Two door leaves on a delivery robot's compartment meet with a slit of 2.5 mm, and a key card pushed through it could reach the lock bolt behind. This part, fixed to the left leaf, has to shut the slit; the right leaf opens with it or before it, and closes with it or after it. Measure from the slit's middle line and the leaves' mid-height. The left leaf offers two screws of 3.5 mm, 40 mm from the line and 80 above and below the middle, through a flat steel web. The right leaf has two lock fingers that start 2.5 mm past the line, between 106.4 and 108.3 mm above and below the middle, and they swing forward past this part as that leaf opens. They start 18 mm behind it, and have drawn away to 4.3 mm past the line when they reach it. The doorway is 239 mm high, but a rubber trim on its sill and another on its head each stand 1.1 mm into it. The leaf's parts pass between them, and the leaf sags by 1 mm. Number needed: 4,000 a year.

A card is stiff enough to bend a soft lip, so the slit gets a steel strip. It is flat DC01, 1.9 mm thick, cut by laser, tumbled to take off the burrs and zinc plated.

The strip is 233 mm high, which leaves 3 mm at each end of the doorway, and 1.9 mm at its rubber trims, before the leaf sags. With the leaf 1 mm low, the strip still passes the lower trim by 0.9 mm. It reaches 8 mm past the middle line, so it laps 6.7 mm behind the right leaf. On its own leaf it runs back 14 mm.

The right leaf's fingers would strike a full-width strip on their way out. From 104.9 mm above and below the middle, the edge therefore steps back to 3 mm past the line. The slit is still covered there, with a lap of 1.7 mm. The fingers are 4.3 mm past the line when they reach the strip, so they clear this edge by 1.3 mm.

Two arms, 20 mm high, reach across to the screws that already hold the leaf, so no new fixings are needed. Inner and outer corners are rounded, as hands pass close by.

CAD program (CadQuery, mm):

```python
"""Astragal. x runs from the slit's middle line into its own leaf, whose two inner screws hold it, and y along the slit from mid-height. It shuts the slit between the leaves to a card; the other leaf's fingers pass its notched ends."""

import cadquery as cq

plate_t = 3.04
sheet_t = 1.9
play = 0.6
bay_half = 119.5
bush_flange = 3.5
follower_h = bush_flange + play  # heights over the doorway's floor, and likewise under its ceiling
tab_h = follower_h + plate_t + bush_flange + play
leaf_screws = [(x, z) for x in (40, 70) for z in (-80, 80)]
astragal_lap, astragal_end_lap, astragal_back, astragal_h, astragal_arm = 8, 3, 14, 233, 20  # a strip on each left leaf laps behind the right one

(x, z), top, notch = leaf_screws[1], astragal_h / 2, bay_half - tab_h - sheet_t - 1.5
low, high = z - astragal_arm / 2, z + astragal_arm / 2
upper = [(astragal_back, low, 4), (x + 14, low, 4), (x + 14, high, 4), (astragal_back, high, 4), (astragal_back, top, 3), (-astragal_end_lap, top, 3), (-astragal_end_lap, notch, 1), (-astragal_lap, notch, 2)]
corners = [*upper, *((u, -v, r) for u, v, r in reversed(upper))]

strip = cq.Workplane("XY").polyline([(u, v) for u, v, r in corners]).close().extrude(sheet_t)
for u, v, r in corners:
    strip = strip.edges(cq.selectors.NearestToPointSelector((u, v, sheet_t / 2))).fillet(r)
strip = strip.faces(">Z").workplane(origin=(0, 0, 0)).pushPoints(leaf_screws[:2]).hole(4)

result = strip
```
